- Carries the gearmotor in a camera dolly's drive unit, and locks the unit at its set height. Datum: the motor's axis.
- Gearbox: 36 mm across, with a 22 mm pilot 2.5 mm long and four M3 threads, 7 mm deep, on a 28 mm circle. It gives up to 1.5 N m.
- Above, a flat steel plate has its underside at 44.5 mm, with three M4 screws in a row, 22 mm apart.
- On either side stands a fixed lug, its inner face 37.5 mm from the axis. An M5 screw comes through each, 26.5 mm above the axis, and clamps this part between the lugs at 4 N m.
- The lugs must hold 108 N, up or down, by friction.
- On the side away from the motor, a 20 mm coupling starts 8 mm from this part's mid-plane.
- 300 a year.

Screws enter this plate through its top edge and both side edges, so its thickness must hold threads. At 10 mm, an M5 has 2.5 mm of aluminium on either side and an M4 has 3 mm. It also leaves 3 mm to the coupling.

The plate is sawn from flat bar, 75 mm wide to fill the space between the lugs, and 66 mm high, ending 21.5 mm below the axis, just past the gearbox. A 22.1 mm bore centres the gearbox by its pilot. Four 3.4 mm holes take M3 x 16 screws, which reach 6 mm into its threads.

The side threads run in under the outer two top threads. The top ones are therefore kept to 10 mm of thread, and 2.8 mm of metal is left between the drilled holes. At 4 N m each M5 pulls with about 4 kN, so friction holds some 1,200 N against the 108 N asked.

The model, in CadQuery:

```python
"""Motor plate."""

import cadquery as cq

PITCH = {3: 0.5, 4: 0.7, 5: 0.8, 6: 1, 8: 1.25}
TAP_DRILL = {3: 2.5, 4: 3.3, 5: 4.2, 6: 5, 8: 6.8}
CLEAR = {3: 3.4, 4: 4.5, 5: 5.5, 6: 6.6, 8: 9}
RUN_OUT = 3  # pitches of plain hole under a blind thread
DRILL_POINT = 0.3  # length of a drill's point, in diameters
LEAD_IN = 0.5
RAIL_D, RAIL_Z = 25, 42.5
TYRE_D = 85
AXLE_Z = RAIL_Z + (RAIL_D + TYRE_D) / 2
DRIVE_W = 75
DRIVE_Z = 142
CHEEK_T, CHEEK_H, CHEEK_PITCH, CHEEK_THREAD = 10, 66, 22, 10
AXLE_DROP = DRIVE_Z - AXLE_Z
MOTOR_PILOT = 22.1
MOTOR_CIRCLE = 28
HINGE_Z = 124
HINGE_THREAD = 14


def blind_thread(d, depth):
    """The room of a tapped blind hole under z = 0."""
    core, floor = TAP_DRILL[d], depth + RUN_OUT * PITCH[d]
    return (
        cq.Workplane("XZ")
        .polyline([(0, 0), (d / 2, 0), (d / 2, -depth), (core / 2, -depth), (core / 2, -floor), (0, -floor - DRILL_POINT * core)])
        .close()
        .revolve(360, (0, 0, 0), (0, 1, 0))
    )


def cheek():
    """A plate that hangs under the drive plate, about the axle."""
    plate = cq.Workplane("XY").box(DRIVE_W, CHEEK_H, CHEEK_T).translate((0, AXLE_DROP - CHEEK_H / 2, 0))
    thread = blind_thread(4, CHEEK_THREAD).rotate((0, 0, 0), (1, 0, 0), -90)
    for x in (-CHEEK_PITCH, 0, CHEEK_PITCH):
        plate = plate.cut(thread.translate((x, AXLE_DROP, 0)))
    return plate


plate = (
    cheek()
    .faces(">Z")
    .workplane(origin=(0, 0, 0))
    .cskHole(MOTOR_PILOT, MOTOR_PILOT + 2 * LEAD_IN, 90)  # face of a 36 mm planetary gearbox
    .polarArray(MOTOR_CIRCLE / 2, 45, 360, 4)
    .hole(CLEAR[3])
)

# for the setting screws
hinge_thread = (
    blind_thread(5, HINGE_THREAD)
    .rotate((0, 0, 0), (0, 1, 0), 90)
    .translate((DRIVE_W / 2, HINGE_Z - AXLE_Z, 0))
)
result = plate.cut(hinge_thread).cut(hinge_thread.mirror("YZ"))
```
